Carrying 60 N m, and 120 N m at peak, from a gearbox inside a robot's hull to a chain wheel outside it, this shaft turns at 100 rpm; 120 are needed a year. Measured along its axis from the robot's middle, it meets a hollow gearbox output of 25 mm bore at 122 to 208 mm, two 6005 bearings at 208 to 232, a hardened seal sleeve of 25 mm bore at 232 to 249, a chain wheel of 25 mm bore at 250 to 280, and a 6004 bearing at 358 to 370; gearbox and chain wheel have keyways for 8 x 7 keys. The chain pulls sideways at 255 mm with up to 3.1 kN, parts beyond the gearbox go on from the outer end, and both ends must offer a hold for retaining the parts.

The bores fix 25 mm for most of the length, so strength has to come from the steel. At peak, torsion is 16 x 120,000 / (π x 25³) = 39 MPa. The chain's pull between the bearings at 226 and 364 mm adds about 71 N m, or 46 MPa of bending. Keyways multiply both locally, so I choose 42CrMo4 over plain steel. It is turned from bar.

Past the chain wheel, from 284 mm, the shaft drops to 24 mm. Bearings, sleeve and wheel then slide over that stretch freely. The wheel meets its fit 2 mm before its seat, but the sleeve has 33 mm and the bearings have 50 mm of the 25 mm diameter to cross before they reach theirs. The last 11.7 mm is a 20 mm journal for the outer bearing.

Two keyways, 8 wide and 4 deep, lie in one line so they are milled in one setting: 50 mm long in the gearbox and 25 mm under the chain wheel. Each end has an M8 thread, 16 mm deep, for a screw and washer.

The part in build123d (millimetres):

```python
"""Drive shaft."""

from build123d import *

PITCH = {3: 0.5, 4: 0.7, 5: 0.8, 6: 1, 8: 1.25, 10: 1.5}
CORE = {3: 2.5, 4: 3.3, 5: 4.2, 6: 5, 8: 6.8, 10: 8.5}
END_TAP = (8, 16)
HULL_Y = 214
WALL = 3
INSIDE_Y = HULL_Y - WALL
TRACK_Y = 310
RED_Y = 358
CHAIN_WHEEL_LENGTH = 30
CHEEK_SEAT = (41.98, 12)
SPROCKET_HALF, SHAFT_D, JOURNAL_D = 30, 25, 20
CHAIN_WHEEL_Y = TRACK_Y - SPROCKET_HALF - CHAIN_WHEEL_LENGTH
GEARBOX_WIDTH = 92
GEARBOX_Y = INSIDE_Y - GEARBOX_WIDTH / 2
SHAFT_RELIEF, SHAFT_END = TRACK_Y - SPROCKET_HALF + 2, RED_Y + CHEEK_SEAT[1] - 0.3
KEY_WIDTH = 8
KEY_DEPTH = 4
CHAIN_KEY = (CHAIN_WHEEL_Y + CHAIN_WHEEL_LENGTH / 2, 25)
DRIVE_KEYS = [(GEARBOX_Y, 50), CHAIN_KEY]


def outline(*corners):
    """A polygon; a third number rounds that corner."""
    with BuildSketch(mode=Mode.PRIVATE) as sketch:
        points = [c[:2] for c in corners]
        area = sum(a[0] * b[1] - b[0] * a[1] for a, b in zip(points, points[1:] + points[:1]))
        Polygon(*(points if area > 0 else points[::-1]), align=None)
        for x, y, radius in (c for c in corners if len(c) == 3):
            fillet(sketch.vertices().sort_by_distance((x, y, 0))[0], radius)
    return sketch.sketch


def half_section(*corners):
    """Half the section of a round piece, from (diameter, z); a third number chamfers that corner."""
    points = [Vector(c[0] / 2, c[1]) for c in corners]
    broken = []
    for k, (corner, point) in enumerate(zip(corners, points)):
        neighbours = (points[k - 1], points[(k + 1) % len(points)])
        broken += [point + (n - point).normalized() * corner[2] for n in neighbours] if len(corner) == 3 else [point]
    return Plane.XZ * outline(*[(p.X, p.Y) for p in broken])


def drill_depth(d, depth):
    return depth + 2.5 * PITCH[d]


def tapped(d, depth):
    """A blind tapped hole, down from z = 0."""
    floor = -drill_depth(d, depth)
    with BuildPart(mode=Mode.PRIVATE) as hole:
        revolve(half_section((0, 0), (d, 0), (d, -depth), (CORE[d], -depth), (CORE[d], floor), (0, floor - 0.3 * CORE[d])), Axis.Z)
    return hole.part


def shaft_of(keys, *steps):
    start = steps[0][1]
    with BuildPart() as shaft:
        revolve(half_section((0, start), *steps, (JOURNAL_D, steps[-1][1]), (JOURNAL_D, SHAFT_END, 0.6), (0, SHAFT_END)), Axis.Z)
        with Locations(Pos(0, 0, SHAFT_END), Pos(0, 0, start) * Rot(180, 0, 0)):
            add(tapped(*END_TAP), mode=Mode.SUBTRACT)
        with BuildSketch(Plane.YZ.offset(SHAFT_D / 2 - KEY_DEPTH)):
            for middle, length in keys:
                with Locations((0, middle)):
                    SlotOverall(length, KEY_WIDTH, rotation=90)
        extrude(amount=KEY_DEPTH, mode=Mode.SUBTRACT)
    return shaft.part


result = shaft_of(DRIVE_KEYS, (SHAFT_D, GEARBOX_Y - GEARBOX_WIDTH / 2 + 3, 1), (SHAFT_D, SHAFT_RELIEF), (SHAFT_D - 1, SHAFT_RELIEF + 2), (SHAFT_D - 1, RED_Y, 0.4))
```
